Loose motor wires in an 8.2 mm bundle must pass from a robot's forearm into its wrist through the middle of a belt pulley and reducer that spin at up to 4,800 rpm, and this part keeps them from touching. Heights count from the forearm's floor and lengths from the wrist's axis: the spinning bore is 21 mm, the pulley is 42 mm across and tops out at 36.5 mm, the belt's two strands run back about 18 mm either side of the middle at 23 to 32 mm, and a cover's inside lies at 65 mm; the reducer's case, 74 mm across, stands 15.5 mm above the floor, which has two M3 threads 45 mm behind the axis, 13 mm either side of the middle; below the floor, the wrist swings ±115° round an 18.5 mm hole that spans 29 to 38 mm down. The wires arrive along the forearm's floor, where a clip 100 mm behind the axis holds them 6.5 mm up, and rise from there between the strands; 20 a year.

The guide has to stand still inside spinning parts, so it is a fixed tube hung from a bridge. Leg, bridge, tube and eye make a shape that is awkward to machine; at 20 a year I print it in PA12 powder, in one piece and without tools.

The tube is 18 mm outside, which leaves 1.5 mm to the spinning bore, and 12 mm inside for the bundle. It reaches 37 mm below the floor, so its end is steadied in the wrist's hole.

The leg stands 40 to 56 mm behind the axis, between the strands, and is 18 mm wide, so about 9 mm stay free on each side. Two M3 screws hold its foot. The bridge starts at 39 mm, clear of the pulley, and two 9 mm ribs stiffen it and keep the wires between them. An eye at 58 mm leads the wires in, and a funnel at the tube's mouth spares them a sharp edge. The wires also slide and turn in the eye and at the tube's lower end whenever the wrist swings, and sharp edges there would chafe their insulation, so both ends of the eye's bore and the lower end of the tube's have a 1 mm radius.

The model, in CadQuery:

```python
"""Bend guide. A fixed tube that takes the flange motor's cable through the spinning pulley and wave generator. Its leg stands between the belt's strands, and its far end rests in the wrist."""

import cadquery as cq

CLEAR = {3: 3.4, 4: 4.5, 5: 5.5, 6: 6.6, 8: 9, 10: 11, 12: 13.5, 16: 17.5, 20: 22}  # clearance hole of each thread
LEAD = 0.5  # lead-in chamfer
WRIST_CABLE = 9
FORE_FLOOR = -62
GUIDE_TUBE, GUIDE_BRIDGE, GUIDE_LEG, GUIDE_EYE = (18, 12), (39, 44), (-56, -40), (-30, 58)  # cable guide, from the bend axis and the forearm's floor
GUIDE_HOLES, GUIDE_WIDE, GUIDE_RIB = [(-45, side * 13) for side in (-1, 1)], 26, (6, 9)  # two ribs beside the cable, wide and high
WRIST_FLOOR = -24
UP = (True, True, False)

GUIDE_FOOT, GUIDE_END = 4, FORE_FLOOR - WRIST_FLOOR + 1
GUIDE_ROUND = 1  # radius where the wires slide over the ends of the eye's bore and the tube's lower end

(d, bore), (low, high), (rear, front), (eye, rise), (rib, tall) = GUIDE_TUBE, GUIDE_BRIDGE, GUIDE_LEG, GUIDE_EYE, GUIDE_RIB

# foot and leg
leg = cq.Workplane("XY", origin=((rear + front) / 2, 0, 0))
guide = leg.box(front - rear, 2 * GUIDE_HOLES[1][1] + 7, GUIDE_FOOT, centered=UP)
guide = guide.cut(cq.Workplane("XY").pushPoints(GUIDE_HOLES).circle(CLEAR[3] / 2).extrude(GUIDE_FOOT))
guide = guide.union(leg.box(front - rear, d, high + tall, centered=UP))

# bridge, with a channel between its ribs
guide = (
    guide
    .union(cq.Workplane("XY", origin=(front / 2, 0, low)).box(-front, GUIDE_WIDE, high + tall - low, centered=UP))
    .union(cq.Workplane("XY", origin=(0, 0, low)).circle(GUIDE_WIDE / 2).extrude(high + tall - low))
    .cut(cq.Workplane("XY", origin=(0, 0, high)).box(-2 * rear, GUIDE_WIDE - 2 * rib, tall, centered=UP))
)

# tube
tube = (
    cq.Workplane("XY", origin=(0, 0, GUIDE_END))
    .circle(d / 2)
    .extrude(low - GUIDE_END)
    .faces("<Z")
    .edges()
    .chamfer(LEAD)
)
guide = guide.union(tube)

# eye
across = cq.Workplane("YZ", origin=(eye, 0, 0))
ring = (
    across.center(0, rise).circle(WRIST_CABLE / 2 + 2).extrude(3, both=True)
    .union(across.center(0, (high + rise) / 2).rect(GUIDE_WIDE - 2 * rib, rise - high).extrude(3, both=True))
    .cut(across.center(0, rise).circle(WRIST_CABLE / 2 + 0.1).extrude(3, both=True))
)
guide = guide.union(ring)

# the tube's bore, flared at the bridge
guide = guide.cut(
    cq.Workplane("XZ")
    .polyline([(0, GUIDE_END), (bore / 2, GUIDE_END), (bore / 2, low), (bore / 2 + 3, high), (0, high)])
    .close()
    .revolve(360, (0, 0), (0, 1))
)

eye_rims = guide.edges("%CIRCLE").filter(lambda edge: abs(edge.radius() - WRIST_CABLE / 2 - 0.1) < 0.01).vals()
tube_rim = guide.faces("<Z").edges(cq.selectors.RadiusNthSelector(0)).vals()  # the bore's, inside the chamfer's
result = guide.newObject(eye_rims + tube_rim).fillet(GUIDE_ROUND)
```
